Fixtures for light assembly must be clamped anywhere across a robot's work table, and moved without drilling. The table's frame is welded from steel tubes, whose holes for M6 rivet nuts are drilled beforehand, and measures 920 x 320 mm outside. From its centre it offers M6 threads at 0, ±186 and ±372 mm along its length, ±135 mm across, and at ±435 mm along, ±75 mm across. Fixtures use M5 slot nuts with a foot 10.4 mm wide and 4 mm high and a neck 5.8 mm wide and 2 mm high; their screws fall on multiples of 30 mm across the table, counted from the middle. Loads are a few kilograms and 20 N of tool pressure. Nothing may stand above the surface. 50 tables a year.

Eleven T-slots at 30 mm match the fixtures' screws, and run the table's whole length so that a fixture can slide. Milling them would take a T-cutter through every metre; an extruded 6063 plate already has them. It only needs sawing to 930 mm and drilling.

The plate is 330 mm wide and overhangs the frame by 5 mm all round. It is 15 mm thick. Each slot has a 6 mm mouth under a 2.5 mm lip, then a room 11 mm wide and 5 mm high for the nut's foot. That leaves 7.5 mm of solid metal below.

The frame's threads lie 75 and 135 mm from the middle, halfway between slots. Fourteen M6 screws therefore sink into solid lands, with about 3.7 mm between a countersink and the nearest slot's room. Their heads end flush only where hole and thread line up. The 6.6 mm holes leave 0.3 mm each way and a countersunk head centres itself, while threads in a welded frame may lie 1 mm off: in plates all drilled alike, screws would bind or heads stand proud. So each plate is drilled to its own frame. It is laid in place on transfer points screwed into the rivet nuts, which mark its underside; it is drilled through from those marks on a pillar drill, and countersunk from above with a pilot in each hole. A shift of 1 mm still leaves 3 mm to the slot's room. Plate and frame are then a pair, and get the same number at the same end; a spare plate is supplied undrilled. The plate is too long for the tumbler, so its edges are brushed by hand.

The part in CadQuery (millimetres):

```python
"""Table top."""

import cadquery as cq

CLEAR = {2.5: 2.9, 3: 3.4, 4: 4.5, 5: 5.5, 6: 6.6, 8: 9, 10: 11}
SINK = 2.24  # ISO 10642 head over thread diameter


def grid(xs, ys):
    return [(x, y) for x in xs for y in ys]


def both(v):
    return (-v, v)


TABLE = (930, 330, 15)
SLOT_PITCH, SLOTS, SLOT = 30, 11, (6, 2.5, 11, 5)  # mouth, lip, width and height of the room for a nut
LEG_X, LEG_Y = 435, 135
TABLE_SCREWS_X, TABLE_SCREWS_Y = (-372, -186, 0, 186, 372), both(75)


def table_section():
    """(y, z) corners of the extruded T-slot plate."""
    mouth, lip, room, high = SLOT
    side = [(mouth / 2, 0), (mouth / 2, -lip), (room / 2, -lip), (room / 2, -lip - high)]
    slot = side + [(-y, z) for y, z in side[::-1]]
    top = [((SLOTS // 2 - k) * SLOT_PITCH + y, z) for k in range(SLOTS) for y, z in slot]
    return [(-TABLE[1] / 2, -TABLE[2]), (TABLE[1] / 2, -TABLE[2]), (TABLE[1] / 2, 0), *top, (-TABLE[1] / 2, 0)]


def table_screws():
    """Nominal places; each plate is drilled where the threads of its own frame mark it."""
    return grid(TABLE_SCREWS_X, both(LEG_Y)) + grid(both(LEG_X), TABLE_SCREWS_Y)


result = (
    cq.Workplane("YZ")
    .polyline(table_section())
    .close()
    .extrude(TABLE[0] / 2, both=True)
    .copyWorkplane(cq.Workplane("XY"))
    .pushPoints(table_screws())
    .cskHole(CLEAR[6], SINK * 6, 90)
)
```
